- Turns a knob's motion into 2.5 mm of stem travel, both ways; 4,000 a year.
- Datum: top of the 6.30 mm stem, valve open; heights up are positive.
- Stem: pushed through a 5 mm ball centred at +1.24; pulled by three 2.5 mm balls at -3.15 on a 3.7 radius.
- A sleeve, 10 bore and 5 long, keeps those balls in. A 0.8 wire snap ring for a 10 mm shaft holds it.
- Bonnet (stainless 316): 13 bore from -9.3 to +3.8, 3/8-24 UNF thread to +20.1, then a 140° stop cone from 8.5 at +21.8 to a 6.5 hole.
- Knob: 6.35 bore from +32.4 to +45.4, set screw at +37.9 with its tip 2.4 off the axis.
- Push 900 N, at worst 1.9 kN at 1.5 N m; pull 68 N. Greased, in air.

A stainless screw in a 316 thread galls unless one side is harder, so this one is 17-4PH, age hardened and greased. It is turned on a centre and ground where it fits.

The lower end is a cup, 9.95 mm outside with a 6.5 mm bore, that drops over the stem. A 140° cone at its end bears on the ball near the axis, so little torque passes. Three 2.6 mm cross holes take the pulling balls. An 11.5 mm rim and a snap ring groove hold the sleeve between them.

The thread is 13 mm long. At least 11.4 mm of full thread, 1.2 diameters, stays engaged over the travel.

Above it an 8 mm neck steps down to the 6.30 mm shaft by a 140° shoulder, which meets the bonnet's cone as the open stop. At 1.5 N m the round shaft sees 31 MPa in torsion, and somewhat more at its flat. A 10 mm flat takes the set screw.

CAD program (CadQuery, mm):

```python
"""Actuator, same way up as in the brief; z = 0 is the cup's lower end, 5.7 below the brief's datum."""

from math import radians, sin, tan
import cadquery as cq

SCREW_THREAD = 9.53
PLAY, EDGE = 0.05, 0.3
DRILL_POINT = 140
LIFT = 2.5
RING_Z = 41.5
SEAT_Z = 16.7
RING_T = 2
BONNET_Z = RING_Z + RING_T
BONNET_CORE = 8.5
BACK_SEAT = 41.7
ADAPTER_H = 4.2
SKIRT_L = 1.2
TAKE_UP = 1  # allowance for set and wear of the valve's plastic seal, which the stem carries at its lower end
TIP_Z = SEAT_Z + LIFT + TAKE_UP + SKIRT_L  # that seal's shoulder, valve open
STEM_Z = TIP_Z + ADAPTER_H
STEM_L = 37.8
GROOVE_Z = 34.4
SOCKET_D = 4.6
GROOVE_SLACK = 0.5  # lies under the balls and keeps the closing load off them; they pull after 0.2 of end play
THRUST_BALL = 5
SWIVEL_COUNT = 3
SHAFT_BORE = 6.35
SHAFT_D = SHAFT_BORE - PLAY
SCREW_Z, SCREW_L = 57.7, 50.1
CUP_D, CUP_H, CUP_BORE, CUP_RIM_D, CUP_RIM_H, BALL_HOLE = 10, 9, 6.5, 11.5, 0.8, 2.6
SCREW_NECK_D, SCREW_THREAD_FOOT, SCREW_THREAD_TOP = 8, 11.2, 24.2
FLAT_Y, FLAT_L = 2.4, 10
CLIP_WIRE = 0.8
CLIP_GROOVE_R = 0.5
CLIP_Z = 6.3


def cone(large, small=0, angle=DRILL_POINT):
    """Height of a cone between two diameters."""
    return (large - small) / 2 / tan(radians(angle / 2))


def half_section(*points):
    """The profile to revolve about Z, from (diameter, height) corners."""
    return cq.Workplane("XZ").polyline([(d / 2, z) for d, z in points]).close()


def drilling(diameter, depth):
    """The room that a drill leaves, point up."""
    return half_section((0, 0), (diameter, 0), (diameter, depth), (0, depth + cone(diameter))).revolve(360, (0, 0, 0), (0, 1, 0))


SWIVEL_Z = STEM_Z + GROOVE_Z + GROOVE_SLACK / 2
THRUST_Z = STEM_Z + STEM_L - SOCKET_D / 2 + THRUST_BALL / 2 / sin(radians(45))
CUP_DEPTH = THRUST_Z + THRUST_BALL / 2 / sin(radians(DRILL_POINT / 2)) - cone(CUP_BORE) - SCREW_Z
STOP_Z = BONNET_Z + BACK_SEAT + cone(BONNET_CORE, SCREW_NECK_D) - SCREW_Z

cup, lead = CUP_D - PLAY, (SCREW_THREAD - SCREW_NECK_D) / 2
actuator = half_section(
    (0, 0), (CUP_RIM_D, 0), (CUP_RIM_D, CUP_RIM_H), (cup, CUP_RIM_H),
    (cup, CUP_H - (cup - SCREW_THREAD) / 2), (SCREW_THREAD, CUP_H), (SCREW_NECK_D, CUP_H),
    (SCREW_NECK_D, SCREW_THREAD_FOOT), (SCREW_THREAD, SCREW_THREAD_FOOT), (SCREW_THREAD, SCREW_THREAD_TOP - lead),
    (SCREW_NECK_D, SCREW_THREAD_TOP), (SCREW_NECK_D, STOP_Z), (SHAFT_D, STOP_Z + cone(SCREW_NECK_D, SHAFT_D)),
    (SHAFT_D, SCREW_L - EDGE), (SHAFT_D - 2 * EDGE, SCREW_L), (0, SCREW_L),
).revolve(360, (0, 0, 0), (0, 1, 0))

actuator = actuator.cut(drilling(CUP_BORE, CUP_DEPTH))  # its cone takes the thrust ball

clip_groove = (
    cq.Workplane("XZ")
    .moveTo((CUP_D - CLIP_WIRE) / 2 + CLIP_GROOVE_R, CLIP_Z)
    .circle(CLIP_GROOVE_R)
    .revolve(360, (0, 0, 0), (0, 1, 0))
)
actuator = actuator.cut(clip_groove)

ball_hole = cq.Workplane("YZ", origin=(0, 0, SWIVEL_Z - SCREW_Z)).circle(BALL_HOLE / 2).extrude(CUP_D)
for i in range(SWIVEL_COUNT):
    actuator = actuator.cut(ball_hole.rotate((0, 0, 0), (0, 0, 1), i * 360 / SWIVEL_COUNT))

# flat for the set screw
flat = (
    cq.Workplane("XY", origin=(0, FLAT_Y + SHAFT_D / 2, SCREW_L - FLAT_L))
    .rect(SHAFT_D, SHAFT_D)
    .extrude(FLAT_L)
)
result = actuator.cut(flat)
```
